- Two of these, meshing with each other, carry the last axis's drive across a robot's wrist at equal speed.
- Shafts: parallel, 112 mm apart, 15 mm across, each with a 5 x 5 x 14 key.
- Heights count from the gear case's floor. Each shaft's ball bearing (15 x 32 x 9) ends flush with that floor. The key's middle is at 10 mm.
- Room: 61 mm in radius round each shaft, and 22 mm high.
- Torque 10 N m, 24 at peak, at about 2,600 rpm, both ways, in grease.
- Play in the mesh shows at the tool, so the teeth must run true to the bore.
- The maker can hob teeth but not grind them.
- 1,200 a year.

Equal speed at 112 mm centres fixes module times teeth at 112. Module 2 with 56 teeth fits exactly, and the 116 mm outside diameter leaves 3 mm to the wall.

- At peak the teeth carry 24 / 0.056 = 430 N over a width of 17 mm, which is light. Accuracy matters more than strength.
- Hardening after cutting would distort teeth that nobody can grind. The 42CrMo4 blank is therefore hardened and tempered first, then turned, broached and ground in the bore. The teeth are hobbed last, located on that bore.
- A hub 22 mm across and 2 mm high rests on the bearing's inner ring only, and lifts the teeth off the case floor.
- The bore is a light press fit on the shaft, so the gear can't rock, and the key carries the torque.

The part in CadQuery (millimetres):

```python
"""Cross gear. z runs along its shaft from the wrist's centre, so the gear case's floor is at z = 120."""

import math
import cadquery as cq

EDGE = 0.5  # lead-in chamfer
PRESS = 0.015
SMALL_KEY = dict(w=5, h=5, sunk=3)
WRIST_MODULE = 2
BACKLASH = 0.12
CROSS_TEETH = 56
CASE_FLOOR = 120
CASE_TOP = 142


def keyway_top(key, bore):
    return bore / 2 - key["sunk"] + key["h"] + 0.3


def keyway(key, bore, start, end):
    return cq.Workplane("XY", origin=(0, 0, start)).box(keyway_top(key, bore), key["w"], end - start, centered=(False, True, False))


def half_tooth(module, teeth, radius, backlash):
    """Half the angle that a 20 degree involute tooth spans at that radius."""
    involute = lambda a: math.tan(a) - a
    pressure = math.radians(20)
    base = module * teeth / 2 * math.cos(pressure)
    return (math.pi / 2 - backlash / module) / teeth + involute(pressure) - involute(math.acos(min(base / radius, 1)))


def tooth_gaps(module, teeth, start, end, backlash=BACKLASH):
    """The ring to cut away around the teeth."""
    radii = [module * (teeth / 2 + k) for k in (-1.25, 0, 1.1)]

    def flank(k, side):
        angles = [2 * math.pi * k / teeth + side * half_tooth(module, teeth, r, backlash) for r in radii]
        return [(r * math.cos(a), r * math.sin(a)) for r, a in zip(radii, angles)]

    ring = cq.Workplane("XY", origin=(0, 0, start)).circle(radii[2] + 1).moveTo(*flank(0, -1)[0])
    for k in range(teeth):
        rising, falling = flank(k, -1), flank(k, 1)
        if k > 0:
            ring = ring.lineTo(*rising[0])
        ring = ring.threePointArc(*rising[1:]).lineTo(*falling[2]).threePointArc(falling[1], falling[0])
    return ring.close().extrude(end - start)


hub = cq.Workplane("XY", origin=(0, 0, CASE_FLOOR)).circle(22 / 2).extrude(2)

gear = (
    cq.Workplane("XY", origin=(0, 0, CASE_FLOOR + 2))
    .circle(WRIST_MODULE * (CROSS_TEETH + 2) / 2)
    .extrude(17)
    .edges("%CIRCLE")
    .chamfer(EDGE)
    .union(hub)
    .faces(">Z")
    .workplane(origin=(0, 0, 0))
    .hole(15 - PRESS)
    .faces("<Z")
    .edges()
    .chamfer(EDGE)
    .faces(">Z")
    .edges(cq.selectors.RadiusNthSelector(0))
    .chamfer(EDGE)
    .cut(tooth_gaps(WRIST_MODULE, CROSS_TEETH, CASE_FLOOR + 2, CASE_FLOOR + 19))
    .cut(keyway(SMALL_KEY, 15, CASE_FLOOR, CASE_TOP))
)

result = gear
```
